The wheel turns a hollow shaft that bends a robot's wrist. It is the slow half of a spur pair.

- Pinion: 18 teeth, module 2, 16 mm long, on 80 mm centres.
- Shaft: seat 34.03 mm in diameter with a 22 mm bore through it, a 38 mm shoulder to stop against, and a 5 × 5 × 12 mm key standing 2 mm out of it.
- Peak torque at the wheel is 102 N·m, in both directions, at about 1200 rpm in oil.
- Measured from the shoulder, a neighbouring wheel starts 4 mm ahead and a fixed plate stands 20 mm behind.
- A 25 mm shaft passes by, also 80 mm from the wheel's axis.
- Hardened flanks cannot be finished here.
- 400 pieces a year.

The pair's centres and module give (80 - 18) = 62 teeth and a tip diameter of 128 mm. That clears the passing shaft by 80 - 12.5 - 64 = 3.5 mm.

The wheel is a plain disc, 14 mm wide. It has no hub, because the press fit holds the torque. The bore is ground to 33.99 mm, 0.04 mm under the seat, which gives about 67 MPa of contact pressure. With a friction of 0.12 over 13 mm of length, that holds 0.12 × 67 × π × 34² × 13 / 2 = 190 N·m, against 102. The key is a safeguard, in a broached slot 2.3 mm deep.

At 14 mm the wheel stays inside the pinion's 16 mm, so small errors along the shaft cost no tooth contact. It also leaves 6 mm to the plate behind.

16MnCr5 is turned, hobbed and case-hardened. The bore is ground true to the hardened teeth. The teeth are tumbled smooth and cut 0.1 mm thin, to leave room for distortion.

The part in build123d (millimetres):

```python
"""A5 wheel. Its face at z = 14 rests against the shaft's shoulder; the fixed plate stands at z = -6."""

import math
from collections import namedtuple
from build123d import *

PITCH = {3: 0.5, 4: 0.7, 5: 0.8, 6: 1, 8: 1.25, 10: 1.5, 12: 1.75, 16: 2, 20: 2.5, 24: 3}
CORE_DRILL = {3: 2.5, 4: 3.3, 5: 4.2, 6: 5, 8: 6.8, 10: 8.5, 12: 10.2, 16: 14, 20: 17.5, 24: 21}
CLEAR = {3: 3.4, 4: 4.5, 5: 5.5, 6: 6.6, 8: 9, 10: 11, 12: 13.5, 16: 17.5, 20: 22, 24: 26}
LEAD = 0.5  # lead-in chamfer
Lead = namedtuple("Lead", "length angle")
EDGE = Lead(LEAD, 45)
SNUG = 0.01


def facing(way, origin=(0, 0, 0)):
    """The plane through origin that looks this way. Its first axis is y when it looks along x, else x."""
    normal = Vector(*[(1 if way[0] == "+" else -1) * (way[1] == k) for k in "XYZ"])
    return Plane(origin, x_dir=(0, 1, 0) if way[1] == "X" else (1, 0, 0), z_dir=normal)


def polar(radius, angle):
    return radius * math.cos(math.radians(angle)), radius * math.sin(math.radians(angle))


def rise(lead):
    return round(lead.length * math.tan(math.radians(lead.angle)), 6)


def turned(outline, face=Plane.XY):
    """A body of revolution about the normal of face. outline: (radius, height) or (radius, height, fillet)."""
    with BuildPart() as body:
        with BuildSketch(Plane.XZ):
            add(rounded(outline))
        revolve(axis=Axis.Z)
    return body.part.moved(face.location)


def rounded(outline, radius=0):
    """A face from corners (u, v) or (u, v, fillet)."""
    with BuildSketch() as sketch:
        turn = sum(a[0] * b[1] - a[1] * b[0] for a, b in zip(outline, [*outline[1:], outline[0]]))
        Polygon(*[corner[:2] for corner in outline[:: 1 if turn > 0 else -1]], align=None)
        for corner in outline:
            if size := corner[2] if len(corner) > 2 else radius:
                fillet(sketch.vertices().sort_by_distance((*corner[:2], 0))[0], size)
    return sketch.sketch


def oblong(u0, v0, u1, v1, radius=0):
    return rounded(square(u0, v0, u1, v1), radius)


def prism(sketch, face, low, high):
    """The sketch, laid on face, from height low to high."""
    with BuildPart() as body:
        with BuildSketch(face.offset(low)):
            add(sketch)
        extrude(amount=high - low)
    return body.part


def inset(corners, by):
    """The polygon with each side moved inward."""
    turn = math.copysign(1, sum(a[0] * b[1] - a[1] * b[0] for a, b in zip(corners, [*corners[1:], corners[0]])))
    moved = []
    for before, at, after in zip([corners[-1], *corners], corners, [*corners[1:], corners[0]]):
        a, b = (Vector(p[1] - q[1], q[0] - p[0]).normalized() * turn for p, q in ((before, at), (at, after)))
        moved.append(tuple(Vector(at[:2]) + (a + b) * (by / (1 + a.dot(b))))[:2])
    return moved


def square(u0, v0, u1, v1):
    return [(u0, v0), (u1, v0), (u1, v1), (u0, v1)]


Groove = namedtuple("Groove", "name face d low high bore spots")  # for a circlip in a bore
Boss = namedtuple("Boss", "name face d low high outer")  # a spigot: all between d and outer is cut away
BackFace = namedtuple("BackFace", "name face d low high outer")  # the far side of a flange, from d outward
Flat = namedtuple("Flat", "name face corners low high radius", defaults=(10,))  # u0, v0, u1, v1
Channel = namedtuple("Channel", "name face corners low high radius width")  # for a sealing cord, along an oblong
Drilled = namedtuple("Drilled", "name face d low high spots fit", defaults=([(0, 0)], False))  # fit: reamed
Tapped = namedtuple("Tapped", "name face d low high spots pitch through", defaults=([(0, 0)], None, False))


def core_drill(hole):
    """Diameter and floor of the drilled hole under a thread."""
    pitch = hole.pitch or PITCH[hole.d]
    return round(hole.d - pitch, 2) if hole.pitch else CORE_DRILL[hole.d], hole.low - (0 if hole.through else math.ceil(3 * pitch))


def cutter(f):
    """The solids that a feature takes away."""
    if isinstance(f, Flat):
        return [prism(oblong(*f.corners, f.radius), f.face, f.low, f.high)]
    if isinstance(f, Channel):
        outer, inner = (rounded(inset(square(*f.corners), by), f.radius - by) for by in (-f.width / 2, f.width / 2))
        return [prism(outer - inner, f.face, f.low, f.high)]
    if isinstance(f, BackFace):
        return [turned(square(f.d / 2, f.low, f.outer / 2, f.high), f.face)]
    if isinstance(f, Boss):
        return [turned([(f.d / 2, f.low), (f.outer / 2, f.low), (f.outer / 2, f.high), (f.d / 2 - LEAD, f.high), (f.d / 2, f.high - LEAD)], f.face)]
    outline = [(0, f.low), (f.d / 2, f.low), (f.d / 2, f.high), (0, f.high)]
    if isinstance(f, Tapped) and not f.through:
        d, floor = core_drill(f)
        outline[:1] = [(0, floor), (d / 2, floor), (d / 2, f.low)]
    elif getattr(f, "fit", False):
        lead = getattr(f, "lead", EDGE)
        outline[2:3] = [(f.d / 2, f.high - lead.length), (f.d / 2 + rise(lead), f.high)]
    cut = turned(outline)
    return [cut.moved(f.face.location * Pos(*spot)) for spot in f.spots]


def machine(features):
    """Cuts the features from the part that is being built: faces, then fits, then holes."""
    stage = lambda f: 2 if isinstance(f, (Drilled, Tapped, Groove, Channel)) else int(getattr(f, "fit", False))
    for k in range(3):
        if cuts := [cut for f in features if stage(f) == k for cut in cutter(f)]:
            add(cuts, mode=Mode.SUBTRACT, clean=False)


UP, DOWN, LEFT, RIGHT, FRONT, REAR = (facing(way) for way in ("+Z", "-Z", "+Y", "-Y", "+X", "-X"))  # RIGHT: (x, z); LEFT: (x, -z); FRONT: (y, z); REAR: (y, -z)
MODULE = 2
BACKLASH = 0.1
Round = namedtuple("Round", "start outside bore grooves ramps reliefs", defaults=((), (), (), ()))
RELIEF_R = 1.5
Keyway = namedtuple("Keyway", "key d middle")  # closed, in a shaft of diameter d, toward +x
Broached = namedtuple("Broached", "key d low high")  # in a hub, toward +x
Teeth = namedtuple("Teeth", "count low high module backlash", defaults=(MODULE, BACKLASH))
Splined = namedtuple("Splined", "low high")  # through a hub
Key = namedtuple("Key", "width height length in_shaft in_hub")  # DIN 6885 A
DRILLED_D = CLEAR[10]
KEY_5 = Key(5, 5, 12, 3, 2.3)
SPLINE_TEETH = 17
SPLINE_MODULE = 1


def lead_at(steps, k, z, other, side, ramps):
    """A step has a lead-in at each corner that stands out; a drilled screw hole has none."""
    d = steps[k][0]
    stands_out = d > DRILLED_D and (not 0 <= other < len(steps) or side * (d - steps[other][0]) >= 4 * LEAD)
    return next((lead for *corner, lead in ramps if corner == [d, z]), EDGE if stands_out else None)


def contour(start, steps, side, ramps=()):
    """(radius, z) along the outside (side 1) or the bore (side -1)."""
    points, z = [], start
    for k, (d, end) in enumerate(steps):
        for at, way, other in ((z, 1, k - 1), (end, -1, k + 1)):
            lead = lead_at(steps, k, at, other, side, ramps)
            points += [(d / 2 - side * rise(lead), at), (d / 2, at + way * lead.length)][::way] if lead else [(d / 2, at)]
        z = end
    return points


def diameter_at(steps, z):
    return next(d for d, end in steps if z < end)


def in_bore(sizes, d, z):
    """Whether a groove with this floor is cut from the bore."""
    return bool(sizes.bore) and d - diameter_at(sizes.bore, z) < diameter_at(sizes.outside, z) - d


def revolved(sizes):
    end = sizes.outside[-1][1]
    with BuildPart() as body:
        add(turned(contour(sizes.start, sizes.outside, 1, sizes.ramps) + contour(sizes.start, sizes.bore or [(0, end)], -1, sizes.ramps)[::-1]))
        for d, low, high in sizes.grooves:
            middle = (low + high) / 2
            mouth = diameter_at(sizes.bore, middle) - 1 if in_bore(sizes, d, middle) else diameter_at(sizes.outside, middle) + 1
            add(turned(square(d / 2, low, mouth / 2, high)), mode=Mode.SUBTRACT)
        for d, low, high in sizes.reliefs:
            mouth = diameter_at(sizes.outside, (low + high) / 2) / 2 + 0.2
            add(turned([(d / 2, low, RELIEF_R), (mouth, low), (mouth, high), (d / 2, high, RELIEF_R)]), mode=Mode.SUBTRACT)
    return body.part


def tip_d(count, module=MODULE):
    return module * (count + 2)


def flank(count, module, backlash):
    """(radius, half angle of the tooth) up one involute flank, from the root."""
    pitch, pressure = module * count / 2, math.radians(20)
    base, root, tip = pitch * math.cos(pressure), pitch - 1.25 * module, pitch + module
    involute = lambda r: math.sqrt(max(r * r / base**2 - 1, 0)) - math.acos(min(base / r, 1))
    half = (math.pi * module / 2 - backlash) / (2 * pitch) + involute(pitch)
    first = max(base, root)
    return [(r, math.degrees(half - involute(r))) for r in [root] * (root < base - 0.05) + [first + (tip - first) * k / 4 for k in range(5)]]


def spur_outline(count, module=MODULE, backlash=BACKLASH):
    side = flank(count, module, backlash)
    edges = []
    for k in range(count):
        middle, step = 360 * k / count, 360 / count
        up, down = [polar(r, middle - a) for r, a in side], [polar(r, middle + a) for r, a in side[::-1]]
        edges += [Edge.make_spline(up[-5:]), Edge.make_three_point_arc(up[-1], polar(side[-1][0], middle), down[0]), Edge.make_spline(down[:5])]
        edges += [Edge.make_line(*up[:2]), Edge.make_line(*down[-2:])] if len(side) > 5 else []
        edges.append(Edge.make_three_point_arc(down[-1], polar(side[0][0], middle + step / 2), polar(side[0][0], middle + step - side[0][1])))
    return Face(Wire(edges))


def spline_corners():
    """The outline of the broach for a splined hub."""
    side = flank(SPLINE_TEETH, SPLINE_MODULE, 0)
    side.append((side[-1][0] + 0.2, side[-1][1]))
    return [polar(r, 360 * k / SPLINE_TEETH + a) for k in range(SPLINE_TEETH) for r, a in [(r, -a) for r, a in side] + side[::-1]]


def key_body(key, d, middle):
    with BuildPart() as body:
        with BuildSketch(FRONT.offset(d / 2 - key.in_shaft)):
            with Locations((0, middle)):
                SlotOverall(key.length, key.width, rotation=90)
        extrude(amount=key.height)
    return body.part


def shaft_piece(sizes, *features):
    """A turned piece with its teeth, keyways and milled features."""
    with BuildPart() as piece:
        add(revolved(sizes))
        for f in features:
            if isinstance(f, Keyway):
                add(key_body(*f), mode=Mode.SUBTRACT)
            elif isinstance(f, Broached):
                add(prism(oblong(0, -f.key.width / 2, f.d / 2 + f.key.in_hub, f.key.width / 2), UP, f.low, f.high), mode=Mode.SUBTRACT)
            elif isinstance(f, Teeth):
                add(prism(Face(Wire.make_circle(tip_d(f.count, f.module) / 2 + 1), [spur_outline(f.count, f.module, f.backlash).outer_wire()]), UP, f.low, f.high), mode=Mode.SUBTRACT, clean=False)
            elif isinstance(f, Splined):
                add(prism(rounded(spline_corners()), UP, f.low, f.high), mode=Mode.SUBTRACT, clean=False)
            else:
                machine([f])
    return piece.part


WRIST_TEETH = 62
WHEEL_WIDTH = 14
WHEEL_SEAT = 34


def wrist_wheel(bore):
    return Round(0, [(tip_d(WRIST_TEETH), WHEEL_WIDTH)], [(bore, WHEEL_WIDTH)])


def wrist_wheel_cuts(bore):
    return [Broached(KEY_5, bore, 0, WHEEL_WIDTH), Teeth(WRIST_TEETH, 0, WHEEL_WIDTH)]


result = shaft_piece(wrist_wheel(WHEEL_SEAT - SNUG), *wrist_wheel_cuts(WHEEL_SEAT))
```
